The cradle carries the drone's tilting camera. Take the tilt axis and the craft's middle plane as datum; left and right are as seen from the front.

The camera is 24.8 mm wide and sweeps 12.9 mm behind the axis. On the right it has a hollow 5 mm trunnion that lets its leads out. On the left is a 3 mm servo shaft with flats 2.2 mm apart, which must not turn; the servo gives 20 N·mm. Both end 14.2 mm from the middle. The camera goes in from above.

A lid closes the cradle 6 mm above the axis, with two 1.4 mm screws, 6 mm either side of the middle and 16.6 mm behind the axis. Its tongues reach down into the cradle's forks and keep the trunnion and the shaft in their seats. The lid hangs on soft mounts. Behind, a body wall lies from about 21 to 22.5 mm, with a slot 3 mm wide in the middle, from 7.6 mm below the axis to 6.9 mm above it. The leads pass this wall by an opening 4 mm wide, 10 mm right of the middle and from 7.6 to 4.1 mm below the axis. In a knock the cradle must be caught at the slot after about 1 mm, and it must touch nothing in flight. 50,000 a year.

Two cheeks and a back make a U round the camera, hollow and open at the top, so one straight-opening mould does it. ABS with 1 mm walls keeps the weight on the soft mounts low.

The cheeks stand 12.8 mm from the middle, 0.4 mm clear of the camera, and the back wall is 13.5 mm behind the axis, just outside the sweep. Forks open upward in both cheeks. The right one is 5.2 mm wide for the trunnion. The left one is 2.2 mm and grips the servo's flats, so the camera turns instead of the shaft. The wall there is thickened to 1.5 mm to take the servo's torque.

The leads run from the trunnion through the hollow cheek and leave by a 4 mm slot in the back.

A T stands on the back. Its stem, 1 mm thick at the foot and 1.3 mm at the top, runs free in the body's slot with at least 0.8 mm each side, and its 5.6 mm head is 0.8 to 1.1 mm behind the wall and cannot pull through.

The part in CadQuery (millimetres):

```python
"""Camera cradle. The tilt axis lies along x at y = -54, z = 20.6; the front is toward -y, the left, as seen from the front, toward -x, and z points up."""

import math
import cadquery as cq

WALL = 1.2
THIN = 1.0  # the cradle's walls, and the keeper's head
RIB_DRAFT = 0.7
SMALL = (1.4, 1.1, 1.6, 3.0)
BELLY_SEAM = 13
TILT_Y = -54
TILT_Z = 20.6
TRUNNION_D = 5
SERVO_SHAFT = 3
SERVO_FLATS = 2.2
CHEEK_X = 12.8
CRADLE_Z = 8.8
CRADLE_TOP = 26.6
CRADLE = [(CHEEK_X, -40.5), (CHEEK_X, -62), (16.7, -62), (20.3, -54.5), (20.3, -34.3)]
CRADLE_R = 2  # the two corners at the back
CRADLE_SCREW = (6, -37.4)
KEEPER_Y, KEEPER_HALF, KEEPER_PLAY = -30.6, 2.8, 0.9  # a T on the cradle's back, free in a slot of the body's wall
CAMERA_LEAD_X = 10


def lean(height, angle):
    return abs(height) * math.tan(math.radians(angle))


def outline(z, inset):
    """The cradle's outline at height z, its sides moved in by inset."""
    (cheek, inner), (_, front), (nose, _), (side, bend), (_, back) = CRADLE
    slant = math.atan2(bend - front, side - nose)
    corner_x, corner_y = side - CRADLE_R, back - CRADLE_R
    radius = CRADLE_R - inset
    middle = radius * math.sqrt(0.5)

    cheek, inner, front = cheek + inset, inner + inset, front + inset
    nose -= inset * math.tan(slant / 2)
    bend += inset * math.tan((math.pi / 2 - slant) / 2)
    side, back = side - inset, back - inset
    return (
        cq.Workplane("XY", origin=(0, 0, z))
        .moveTo(cheek, inner)
        .lineTo(cheek, front)
        .lineTo(nose, front)
        .lineTo(side, bend)
        .lineTo(side, corner_y)
        .threePointArc((corner_x + middle, corner_y + middle), (corner_x, back))
        .lineTo(-corner_x, back)
        .threePointArc((-corner_x - middle, corner_y + middle), (-side, corner_y))
        .lineTo(-side, bend)
        .lineTo(-nose, front)
        .lineTo(-cheek, front)
        .lineTo(-cheek, inner)
        .close()
        .val()
    )


def cradle_body(wall=0.0):
    bevel = [] if wall else [(CRADLE_Z, 0.7)]
    levels = [*bevel, (CRADLE_Z + (wall or 0.7), wall + lean(CRADLE_TOP - CRADLE_Z, 0.6)), (CRADLE_TOP, wall)]
    return cq.Workplane(obj=cq.Solid.makeLoft([outline(z, inset) for z, inset in levels], True))


def rib(x0, x1, y0, y1, root, tip):
    """A drafted block with these sizes at its tip."""
    grow = 2 * lean(tip - root, RIB_DRAFT)
    return (
        cq.Workplane("XY", origin=((x0 + x1) / 2, (y0 + y1) / 2, root))
        .rect(x1 - x0 + grow, y1 - y0 + grow)
        .workplane(offset=tip - root)
        .rect(x1 - x0, y1 - y0)
        .loft(ruled=True)
    )


cradle = cradle_body().cut(cradle_body(THIN))

screw_x, screw_y = CRADLE_SCREW
screws = [(-screw_x, screw_y), (screw_x, screw_y)]
for x, y in screws:
    cradle = cradle.union(rib(x - 1.5, x + 1.5, y - 2.3, y + 2.3, CRADLE_Z + 0.6, CRADLE_TOP))
cradle = cradle.cut(
    cq.Workplane("XY", origin=(0, 0, CRADLE_TOP - 3.6)).pushPoints(screws).circle(SMALL[1] / 2).extrude(3.6)
)

# thickens the fork that takes the servo's torque
cradle = cradle.union(rib(-CHEEK_X - 1.5, -CHEEK_X - 0.5, TILT_Y - 3, TILT_Y + 3, CRADLE_Z + 0.6, TILT_Z + 2.5))

foot = BELLY_SEAM + KEEPER_PLAY  # the keeper touches nothing until a knock or a tug moves the cradle by its play
cradle = cradle.union(
    rib(-WALL / 2 + 0.1, WALL / 2 - 0.1, CRADLE[-1][1] - 0.5, KEEPER_Y + 0.5, CRADLE_TOP, foot)
).union(rib(-KEEPER_HALF, KEEPER_HALF, KEEPER_Y, KEEPER_Y + THIN, CRADLE_TOP, foot))

# Forks for the trunnion and for the servo's flats, and the way of the leads
fork_top = CRADLE_TOP + 1 - TILT_Z
half = TRUNNION_D / 2 + 0.1
trunnion_fork = (
    cq.Workplane("YZ", origin=(CHEEK_X + 0.6, TILT_Y, TILT_Z))
    .moveTo(half, 0)
    .lineTo(half + 0.5, fork_top)
    .lineTo(-half - 0.5, fork_top)
    .lineTo(-half, 0)
    .threePointArc((0, -half), (half, 0))
    .close()
    .extrude(1.2, both=True)
)
flat = SERVO_FLATS / 2
servo_fork = (
    cq.Workplane("YZ", origin=(-CHEEK_X - 0.6, TILT_Y, TILT_Z))
    .moveTo(flat, -SERVO_SHAFT / 2)
    .lineTo(flat, 1)
    .lineTo(flat + 0.5, fork_top)
    .lineTo(-flat - 0.5, fork_top)
    .lineTo(-flat, 1)
    .lineTo(-flat, -SERVO_SHAFT / 2)
    .close()
    .extrude(1.2, both=True)
)
leads = rib(CAMERA_LEAD_X - 2, CAMERA_LEAD_X + 2, -36, -33.5, CRADLE_TOP + 1, BELLY_SEAM)

result = cradle.cut(trunnion_fork).cut(servo_fork).cut(leads)
```
